- Lies between a planet gear's end face and the steel cheek of its carrier, one at each end. It also keeps the needle cage inside the gear.
- Pin through the middle: 14 mm.
- Gear: 18 mm wide, 18.01 mm bore, 33.5 mm across the tooth roots.
- Cheeks: 20.2 mm apart, flat over a 33 mm width before rounded corners begin.
- Total end play wanted: 0.1 to 0.4 mm.
- Motion: the gear turns at 1,600 rpm against it; the straight teeth give no steady axial load.
- Grease, up to 90 °C.
- Needed: 2,400 a year, with no budget for press tools.

Two washers share the 2.2 mm between gear and cheeks. At 1 mm each they leave 0.2 mm of end play, inside the 0.1 to 0.4 mm asked for.

Hardened spring-steel strip comes flat, hard and at thickness, so it needs only laser cutting and tumbling to take off the burrs. That avoids a press tool.

The 14.3 mm bore leaves 0.15 mm a side round the pin, so the washer floats, yet it covers the ends of the needles. The 26 mm outside gives a bearing ring 4 mm wide on the gear's face. It stays well inside the tooth roots and within the cheek's 33 mm flat width.

The part in CadQuery (millimetres):

```python
"""Thrust washer."""

import cadquery as cq

WASHER_ID = 14.3
WASHER_OD = 26
WASHER_T = 1

result = (
    cq.Workplane("XY")
    .circle(WASHER_OD / 2)
    .circle(WASHER_ID / 2)
    .extrude(WASHER_T)
)
```
